A lever-operated cam locks the seat post of an exercise bike. The cam pushes a threaded block, and this part spreads the block's force over a rubber pad that grips the back of the post.

- Clamping force: 5 kN, applied and released at each change of rider.
- Block: its end has an M14 x 1 thread. Turning it in this part takes up wear, and it must also come out completely.
- Pad: 5 mm thick at its middle, bonded to this part's front face, which stands 3.8 mm behind the post when clamped.
- The part sits in a window in a plastic liner, 51.4 mm high and 25 mm wide.
- Behind it is the rounded inside of the seat tube, 17.5 mm in radius, whose deepest point is 18.5 mm behind the post.
- On release the part moves back 3 mm.
- Sweat may run down the post.
- 3,000 a year.

The shoe has to carry a thread and fill the window, so it is a laser-cut plate of S700MC steel, zinc plated, drilled and tapped M14 x 1 in the middle. It measures 50 x 24 mm with 2 mm corners, leaving at least 0.5 mm a side in the window, and gives the pad as much length as the liner allows.

Thickness is limited from behind. At 12 mm from the centre line the tube's round wall is already about 5 mm nearer than at its deepest point. A plate of 6.35 mm still clears it by about half a millimetre with the shoe fully back, and gives the thread six turns.

The weak place is the section across the hole, where only 10 mm of width remains. If the pad pressed evenly along its length, 5 kN would bend it to about 300 MPa, over a quarter above the 235 MPa at which mild steel yields. The rubber hardly relieves this, as the plate's ends flex by less than 0.1 mm, a small part of the pad's squeeze. So a shoe of mild steel would yield at the hole, and there is no room for a wider or much thicker plate. That is why the steel is S700MC, which yields at 700 MPa, over twice the stress, and can be cut, tapped and plated in the same way. The shoe still needs a proof test.

The model, in FreeCAD:

```python
"""Clamp shoe."""

import FreeCAD as App
import Part
from FreeCAD import Vector

PLATE_6 = 6.35  # S700MC; mild steel would yield at the hole
PAD = (50, 24)
PUSHER_TIP = 14

pad = Part.makeBox(PAD[0], PAD[1], PLATE_6, Vector(-PAD[0] / 2, -PAD[1] / 2, 0))
upright = [e for e in pad.Edges if abs(e.tangentAt(e.FirstParameter).z) > 0.99]
pad = pad.makeFillet(2, upright)

hole = Part.makeCylinder(PUSHER_TIP / 2, PLATE_6 + 2, Vector(0, 0, -1))
result = pad.cut(hole)

Part.show(result)
```
